Background: in an engraver's Z axis, one part links the lead screw's nut to the sprung spindle holder. Datum: the guide rod's axis, and the upper face of the nut's flange (z 0). Sizes in mm.

- Nut at x +17: 10.2 body upward, flange below; two M3 threads at y ±8.
- Guide: a plain linear bearing, 12 x 19, on the rod, from z −2.5 to 16.5. Above, it enters a 16.5 recess.
- Pressure knob at x −17: M6, turns in this part to set a spring below it.
- Holder: hangs by the roof of a window, z 8, on this part. The window is 12 wide, from x −24 to −8, with its floor at z −4.5. The holder must be free to rise 4.
- Force: up to 110 N between nut and knob if the drive jams; in use 18 N from the spring.
- Runs dry. 500 a year.

The nut and the knob pull 34 mm apart, so the part wants to tilt. With 18 N of spring and about 40 N at the nut, the couple is 58 × 17 = 1 N m. A tall boss holds the bearing along most of its 19 mm length, which then carries about 52 N at each end and keeps the tilt off the nut.

I mill it from 6061, outline and holes from above, then face the underside. The slab is 8 mm thick, so the holder's window rests on its top and still has its 4 mm of rise. The finger in the window is 9 mm wide, with 1.5 mm of room at each side and the same wall round the M6 thread.

If the drive jams, the finger bends by 110 × 9.5 / 96 = 11 MPa. The boss is 15 mm across to enter the recess. Towards the nut the outline widens to 24 mm for its screws.

The part in build123d (millimetres):

```python
"""Lifter. Carries the Z nut and the pressure knob. It lifts the holder by the roof of its window, and presses it down through the spring; a plain bearing on its own rod keeps that moment off the nut.
Here x runs from the spindle's axis and z from the bench: the brief's datum, the rod's axis and the upper face of the nut's flange, is at x 45, z 170."""

import math
from typing import NamedTuple
from build123d import *

Z_TRAVEL = 15
Z_OVERRUN = 0.5
KNOB_X, Z_SCREW_X = 28, 62
TONGUE_END = 36.7
LIFTER_ROD_X = 45
LIFTER_BUSH = (6, 12, 19)
LIFTER_BOSS = 15
Z_BUFFER = 2
LIFTER_Z = (170, 178)
LIFTER_W = 9
Z_NUT_SCREWS = (-8, 8)
SHELF_Z = (144, 150)
LIFTER_BUSH_Z = SHELF_Z[1] + Z_BUFFER + Z_OVERRUN + Z_TRAVEL
LIFTER_TOP = LIFTER_BUSH_Z + LIFTER_BUSH[2]
UP = (0, 0, 1)
DOWN = (0, 0, -1)
PITCH = {2: 0.4, 2.5: 0.45, 3: 0.5, 4: 0.7, 5: 0.8, 6: 1, 8: 1.25, 10: 1.5}
CLEAR = {2: 2.4, 2.5: 2.9, 3: 3.4, 4: 4.5, 5: 5.5, 6: 6.6, 8: 9}
DRILL_POINT = 140
BOND = 0.03
ADD = Mode.ADD
CUT = Mode.SUBTRACT


class Holes(NamedTuple):
    """A pattern of holes. kind: drill, flat (flat-bottomed), tap, ream, bore or sink (a lead-in alone); at: their mouths; way: into the piece."""
    kind: str
    d: float
    depth: float
    way: tuple
    at: list
    through: bool = False
    sink: float = 0  # 90 degree countersink or lead-in
    recess: tuple = ()  # counterbore: diameter, depth
    fine: float = 0  # a thread's pitch, if it isn't the coarse one

    @property
    def pitch(self):
        return self.fine or PITCH.get(self.d, 0)


def tan(degrees):
    return math.tan(math.radians(degrees))


def outline(points, plane=Plane.XY, r=0):
    """A closed polygon, its corners rounded by r."""
    with BuildSketch(plane) as sketch:
        with BuildLine():
            Polyline(*points, close=True)
        make_face()
        if r:
            fillet(sketch.vertices(), r)
    return sketch.sketch


def discs(points, d, plane=Plane.XY):
    with BuildSketch(plane) as sketch:
        with Locations(*points):
            Circle(d / 2)
    return sketch.sketch


def stadium(x0, x1, r, z):
    with BuildSketch(Plane.XY.offset(z)) as sketch:
        with Locations(((x0 + x1) / 2, 0)):
            SlotCenterToCenter(x1 - x0, 2 * r)
    return sketch.sketch


def bosses(points, d, z0, z1, draft=0, mode=ADD):
    """Upright rounds of diameter d at z0, to z1; they narrow by the draft."""
    way, length = UP if z1 > z0 else DOWN, abs(z1 - z0)
    planes = [Plane((x, y, z0), z_dir=way) for x, y in points]
    add([Solid.make_cone(d / 2, d / 2 - length * tan(draft), length, p) if draft else Solid.make_cylinder(d / 2, length, p) for p in planes], mode=mode)


def spun(profile, at, way):
    """A solid of revolution: (radius, distance along way from the point at)."""
    plane = Plane(at, z_dir=way)
    face = Face(Wire.make_polygon([plane.from_local_coords((r, 0, s)) for r, s in profile]))
    return Solid.revolve(face, 360, Axis(at, way))


def drill(*patterns):
    """Cuts patterns of holes. Threads are plain at the major diameter; a blind one has three pitches of core hole under it."""
    for h in patterns:
        r, point = h.d / 2, tan(90 - DRILL_POINT / 2)
        mouth = [(h.sink / 2, 0), (r, h.sink / 2 - r)] if h.sink else [(r, 0)]
        if h.recess:
            mouth = [(h.recess[0] / 2, 0), (h.recess[0] / 2, h.recess[1]), (r, h.recess[1])]
        if h.through or h.kind in ("flat", "bore"):
            end = [(r, h.depth), (0, h.depth)]
        elif h.kind == "drill":
            end = [(r, h.depth), (0, h.depth + r * point)]
        else:
            core, more = (round(h.d - h.pitch, 2) / 2, 3 * h.pitch) if h.kind == "tap" else (round(h.d - 0.2, 1) / 2, 1)
            end = [(r, h.depth), (core, h.depth), (core, h.depth + more), (0, h.depth + more + core * point)]
        add([spun([(0, 0), *mouth, *end], at, h.way) for at in h.at], mode=CUT)


def polar(r, degrees, x=0, y=0):
    return x + r * math.cos(math.radians(degrees)), y + r * math.sin(math.radians(degrees))


def tangent(x0, r0, x1, r1):
    """The ends of the line that touches two circles on the x axis from behind."""
    angle = 90 + math.degrees(math.asin((r1 - r0) / (x1 - x0)))
    return polar(r0, angle, x0), polar(r1, angle, x1)


LIFTER_T = LIFTER_Z[1] - LIFTER_Z[0]
LIFTER_HOLES = {
    "knob": Holes("tap", 6, LIFTER_T, DOWN, [(KNOB_X, 0, LIFTER_Z[1])], True),
    "bushing": Holes("ream", LIFTER_BUSH[1] + BOND, LIFTER_TOP - LIFTER_Z[0], DOWN, [(LIFTER_ROD_X, 0, LIFTER_TOP)], True, LIFTER_BUSH[1] + 0.6),
    "nut": Holes("drill", 10.3, LIFTER_T, DOWN, [(Z_SCREW_X, 0, LIFTER_Z[1])], True, 11),
    "flange": Holes("drill", CLEAR[3], LIFTER_T, DOWN, [(Z_SCREW_X, v, LIFTER_Z[1]) for v in Z_NUT_SCREWS], True),
}

a, b = tangent(LIFTER_ROD_X, LIFTER_BOSS / 2, Z_SCREW_X, 12)
with BuildSketch(Plane.XY.offset(LIFTER_Z[0])) as plan:
    add(stadium(KNOB_X, LIFTER_ROD_X, LIFTER_W / 2, 0))
    add(discs([(LIFTER_ROD_X, 0)], LIFTER_BOSS))
    add(discs([(Z_SCREW_X, 0)], 24))
    add(outline([(a[0], -a[1]), (b[0], -b[1]), b, a]))
    fillet([v for v in plan.vertices() if abs(abs(v.Y) - LIFTER_W / 2) < 0.01 and TONGUE_END < v.X < LIFTER_ROD_X], 3.2)
with BuildPart() as part:
    extrude(plan.sketch, LIFTER_T)
    bosses([(LIFTER_ROD_X, 0)], LIFTER_BOSS, LIFTER_Z[1], LIFTER_TOP)
    drill(*LIFTER_HOLES.values())

result = part.part
```
